Between the motor and the side brush of a robot vacuum, an intermediate gear has to give 5:1 twice, turning freely on a fixed 2 mm steel pin. With heights from the boss below it, the acetal brush gear (60 teeth, module 0.5, profile shift −0.3) has its teeth from 0.2 to 3.6 mm and its hub up to 4.2 mm, 18 mm to one side, and the acetal motor pinion (12 teeth, shift +0.3) spans 3.8 to 8.6 mm, 18 mm to the other. The brush gear's spindle, 4.5 mm thick above the hub, runs on up through the chamber. A second boss closes the space at 8 mm, the chamber is 16.2 mm in half width, the motor gives 2 mN m in use and 12 mN m at stall, and 200,000 gears are needed a year.

Both centre distances are 18 mm, so a 12-tooth pinion and a 60-tooth wheel of module 0.5 fit on one axis: 0.5 x 72 / 2 = 18. I mould them as one piece, which keeps them concentric and leaves no joint to slip. PA6 is chosen because both mates are acetal, and unlike plastics wear each other less.

The pinion lies below, 4.5 mm long, and covers the brush gear's whole tooth width. The wheel above it is 3 mm wide and starts 0.4 mm over the brush gear's hub. Its tips reach out 15.33 mm and pass the spindle with 18 − 15.33 − 2.25 = 0.42 mm to spare. Twelve teeth would be undercut without a shift of about (17 − 12) / 17 = 0.29, so the pinion gets +0.3 and the wheel −0.3.

At stall the pinion's teeth see 60 mN m / 3 mm = 20 N, which has to be cut off quickly. The wheel's web is recessed to 1.8 mm to limit sink. The 2.15 mm bore runs the full 7.5 mm length, which keeps the gear upright on its pin.

CAD program (FreeCAD, mm):

```python
"""Brush idler. Wheel and pinion in one. Heights are from the ground under the robot; the boss below the gear ends at z = 28."""

import math
import FreeCAD as App
import Part
from FreeCAD import Vector

SKIN = 1.8
PRESSURE_ANGLE, SHIFT, BACKLASH = 20, 0.3, 0.16
PINION_TEETH = 12
FINE_MODULE = 0.5
GEAR_PIN = 2
BRUSH_TEETH = 60
GEAR_Z = 28.2
GEAR_W = 4


def polar(r, angle):
    return Vector(r * math.cos(math.radians(angle)), r * math.sin(math.radians(angle)), 0)


def pilot(d, top, bottom):
    """A cored hole with a lead-in."""
    r = d / 2
    hole = Part.makeCylinder(r, top - bottom, Vector(0, 0, bottom))
    lead_in = Part.makeCone(r, r + 0.35, 0.35, Vector(0, 0, top - 0.35))
    return hole, lead_in


def teeth(module, count, shift=0):
    """Involute teeth, the first one on +x."""
    alpha, pitch_r = math.radians(PRESSURE_ANGLE), module * count / 2
    base_r, tip_r, root_r = pitch_r * math.cos(alpha), pitch_r + module * (0.95 + shift), pitch_r - module * (1.25 - shift)
    at_pitch = (math.pi / 2 + 2 * shift * math.tan(alpha) - BACKLASH) / count + math.tan(alpha) - alpha

    def flank(k, r, side):
        roll = math.acos(min(base_r / r, 1))
        return polar(r, 360 * k / count + side * math.degrees(at_pitch - math.tan(roll) + roll))

    foot_r = base_r if base_r - root_r > 0.4 * module else root_r
    mid_r = (foot_r + tip_r) / 2
    edges = []
    for k in range(count):
        if foot_r > root_r:
            edges.append(Part.makeLine(flank(k, root_r, -1), flank(k, foot_r, -1)))
        edges.append(Part.Arc(*(flank(k, r, -1) for r in (foot_r, mid_r, tip_r))).toShape())
        edges.append(Part.makeLine(flank(k, tip_r, -1), flank(k, tip_r, 1)))
        edges.append(Part.Arc(*(flank(k, r, 1) for r in (tip_r, mid_r, foot_r))).toShape())
        if foot_r > root_r:
            edges.append(Part.makeLine(flank(k, foot_r, 1), flank(k, root_r, 1)))
        edges.append(Part.makeLine(flank(k, root_r, 1), flank((k + 1) % count, root_r, -1)))
    return Part.Face(Part.Wire(edges))


def extruded(face, z0, z1):
    return face.translated(Vector(0, 0, z0)).extrude(Vector(0, 0, z1 - z0))


low = GEAR_Z + GEAR_W + 0.4
pinion = extruded(teeth(FINE_MODULE, PINION_TEETH, SHIFT), GEAR_Z - 0.1, low)
wheel = extruded(teeth(FINE_MODULE, BRUSH_TEETH, -SHIFT), low, low + 3)
gear = wheel.fuse(pinion).removeSplitter()

floor = Vector(0, 0, low + SKIN)
pocket = Part.makeCylinder(24 / 2, 3 - SKIN, floor).cut(Part.makeCylinder(6 / 2, 3 - SKIN, floor))
gear = gear.cut(pocket)
for tool in pilot(GEAR_PIN + 0.15, low + 3, GEAR_Z - 0.1):
    gear = gear.cut(tool)

result = gear
Part.show(result)
```
